- Houses the plug sockets at the back of a wet-cutting router; 800 a year. Plugs are pulled by hand at every hire.
- Datum: drive-screw centre on the rear plate; u sideways, v up, depth from the box's seat.
- Seat: foam gasket; M4 threads at u = 36 and 146, v = -18 and 26.
- Separate flat walls, 1.5 mm thick, close top and bottom, outer faces at v = 37 and -27.
- Rear face: 16 mm sockets at (63, 19), (91, 19), (119, 19), (119, -10); 20 mm power socket at (63, -10), reaching 24 mm inward; 12 mm gland at (91, -10); M4 earth screw at (105, 4.5).
- Far side face: 25 mm cable gland at v = 4, 25 mm deep.
- Inside: a circuit board 8 mm high over u 54 to 98, and 8 mm cable.
- Room: u 29 to 188, under a tray at v = 40, 77 mm deep.

At this volume a folded sheet beats any moulded or cast housing, which would need a tool. I use 1.5 mm DC01, laser cut with all its holes and bent four times into a hat: two flanges, two sides and the socket face. It is painted after welding to the end walls, with a spot 10 mm across masked round the earth screw's hole on the inside, so that the earth tag bears on bare steel.

The hat spans u 46 to 136 and its flanges run 16 mm further each way, so the near one starts at 30 and just clears the limit. The screws sit 10 mm outside the sides, where a driver reaches them. The sheet is 61 mm long, which leaves 1.5 mm at each end for the walls.

Depth is 65 mm. The power socket takes 24 mm and the board 8 mm, and in what is left between them the 8 mm cable turns toward the side gland, a tight bend that has to be tried. Socket holes are 0.2 mm over the thread. The bends have an inside radius of one thickness.

The model, in CadQuery:

```python
"""Socket box."""

import cadquery as cq

CLEAR = {3: 3.4, 4: 4.5, 5: 5.5, 6: 6.6, 8: 9}
BOX_U, BOX_W, BOX_LOW, BOX_HIGH, BOX_DEEP, BOX_T, BOX_FLANGE = 46, 90, -27, 37, 65, 1.5, 16  # a hat section, shut by two welded walls
BOX_SCREWS = [(u, v) for u in (BOX_U - 10, BOX_U + BOX_W + 10) for v in (-18, 26)]
GX16_HOLE, POWER_HOLE = 16.2, 20.2
BOX_COLUMNS, BOX_ROWS = (63, 91, 119), (-10, 19)
(BOX_POWER, BOX_X_MOTOR), (BOX_SMALL_GLAND, BOX_Z_MOTOR), (BOX_LIMITS, BOX_Y_MOTOR) = [[(u, v) for v in BOX_ROWS] for u in BOX_COLUMNS]
BOX_GX16 = {"limits": BOX_LIMITS, "Z motor": BOX_Z_MOTOR, "X motor": BOX_X_MOTOR, "Y motor": BOX_Y_MOTOR}
BOX_LARGE_GLAND = (4, 25)  # in the far side, at u = 136: up, and out from the box's seat
SMALL_GLAND, LARGE_GLAND, GLAND_PLAY = 12, 25, 0.2  # M12 x 1.5 and M25 x 1.5
BOX_EARTH_AT = (105, 4.5)

BOX_LID_HOLES = [(GX16_HOLE, list(BOX_GX16.values())), (POWER_HOLE, [BOX_POWER]), (SMALL_GLAND + GLAND_PLAY, [BOX_SMALL_GLAND]), (CLEAR[4], [BOX_EARTH_AT])]

far = BOX_U + BOX_W
hat = [
    (BOX_U - BOX_FLANGE, 0),
    (BOX_U + BOX_T, 0),
    (BOX_U + BOX_T, BOX_DEEP - BOX_T),
    (far - BOX_T, BOX_DEEP - BOX_T),
    (far - BOX_T, 0),
    (far + BOX_FLANGE, 0),
    (far + BOX_FLANGE, BOX_T),
    (far, BOX_T),
    (far, BOX_DEEP),
    (BOX_U, BOX_DEEP),
    (BOX_U, BOX_T),
    (BOX_U - BOX_FLANGE, BOX_T),
]
box = (
    cq.Workplane("XZ", origin=(0, BOX_LOW + BOX_T, 0))
    .polyline(hat)
    .close()
    .extrude(-(BOX_HIGH - BOX_LOW - 2 * BOX_T))
    # bent at an inside radius of one thickness
    .edges("|Y exc (<X or >X or <Z or >Z)")
    .fillet(BOX_T)
    .edges("(|Y and (<Z or >Z)) exc (<X or >X)")
    .fillet(2 * BOX_T)
)

box = box.copyWorkplane(cq.Workplane("XY", origin=(0, 0, BOX_T))).pushPoints(BOX_SCREWS).hole(CLEAR[4], BOX_T)
for d, points in BOX_LID_HOLES:
    box = box.copyWorkplane(cq.Workplane("XY", origin=(0, 0, BOX_DEEP))).pushPoints(points).hole(d, BOX_T)
box = (
    box.copyWorkplane(cq.Workplane("YZ", origin=(far, 0, 0)))
    .pushPoints([BOX_LARGE_GLAND])
    .hole(LARGE_GLAND + GLAND_PLAY, BOX_T)
)

result = box
```
